The trigger of a hand-held spray gun swings on this pin through about 12 degrees, thousands of times a month.

- The trigger is forked, in glass-filled nylon. Its outer faces are 27.2 mm apart and its inner faces 19.7 mm, with 5.2 mm holes in bosses 11.2 mm across.
- Between the forks is the aluminium body, 18.6 mm wide, with a reamed 5 mm hole.
- A hard squeeze of the trigger loads the pin with 280 N, shared by both forks.
- The outside is touched by the painter's hand, so no sharp head.
- Paint mist and thinner reach it.
- It goes in from one side, must not work out, and has to come out again for repair without damage.
- 20,000 guns a year, one in each.

The reamed body hole sets the running fit: I make the pin 4.95 mm, which leaves 0.05 mm of play. Each fork carries 140 N. That is 7 MPa of shear in the pin and about 7.5 MPa of bearing pressure on the 3.8 mm of nylon in each fork, both low.

One end has a domed head, 10.4 mm across and 2.2 mm high, which stays within the boss and feels smooth. The other has a groove, 4 mm at its root, for a standard DIN 6799 clip that comes off with a screwdriver. From head to groove is 27.45 mm, so the forks keep 0.25 mm of side play and aren't pinched.

The tail stands 1.5 mm beyond the groove and ends in a 0.3 mm chamfer at 45 degrees. A square edge there would catch the painter's hand and have no lead into the reamed hole, where the pin has only 0.05 mm of play. Behind the clip, 1.2 mm of full diameter still backs it.

Stainless steel 304 resists thinner and wet paint. At this volume the pin is cold-headed from wire and its groove rolled, which wastes almost no metal.

The part in FreeCAD (millimetres):

```python
"""Pivot pin."""

import math

import FreeCAD as App
import Part
from FreeCAD import Vector

PLAY = 0.1
MOULDED_PLAY = 0.25
PIVOT_D = 5
TRIGGER_BOSS_X = 13.6
PIVOT_HEAD_R = 5.2
PIN_HEAD_T = 2.2
PIN_RIM = 1
PIN_DOME_R = 10
PIN_TAIL = 1.5
TAIL_CHAMFER = 0.3  # spares the painter's hand and leads the pin into the reamed hole
PIVOT_CLIP = (4, 9, 0.7)
PIN_GRIP = 2 * TRIGGER_BOSS_X + MOULDED_PLAY

r, width = (PIVOT_D - PLAY / 2) / 2, PIVOT_CLIP[2] + 0.05
root = PIVOT_CLIP[0] / 2
end = PIN_GRIP + width + PIN_TAIL

# The dome arc blends the flat of the head into its sloping edge
slope = math.atan2(PIN_HEAD_T - PIN_RIM, PIVOT_HEAD_R / 2)
tangent = PIN_DOME_R * math.tan(slope / 2)

centre = Vector(0, 0, -PIN_HEAD_T)
dome_start = Vector(PIVOT_HEAD_R / 2 - tangent, 0, -PIN_HEAD_T)
dome_middle = dome_start + Vector(
    PIN_DOME_R * math.sin(slope / 2), 0, PIN_DOME_R * (1 - math.cos(slope / 2))
)
dome_end = Vector(
    PIVOT_HEAD_R / 2 + tangent * math.cos(slope), 0, -PIN_HEAD_T + tangent * math.sin(slope)
)

flat = Part.LineSegment(centre, dome_start).toShape()
dome = Part.Arc(dome_start, dome_middle, dome_end).toShape()
outline = Part.makePolygon([
    dome_end,
    Vector(PIVOT_HEAD_R, 0, -PIN_RIM),
    Vector(PIVOT_HEAD_R, 0, 0),
    Vector(r, 0, 0),
    Vector(r, 0, PIN_GRIP),
    Vector(root, 0, PIN_GRIP),
    Vector(root, 0, PIN_GRIP + width),
    Vector(r, 0, PIN_GRIP + width),
    Vector(r, 0, end - TAIL_CHAMFER),
    Vector(r - TAIL_CHAMFER, 0, end),
    Vector(0, 0, end),
    centre,
])

profile = Part.Face(Part.Wire([flat, dome] + outline.Edges))
result = profile.revolve(Vector(0, 0, 0), Vector(0, 0, 1), 360)
Part.show(result)
```
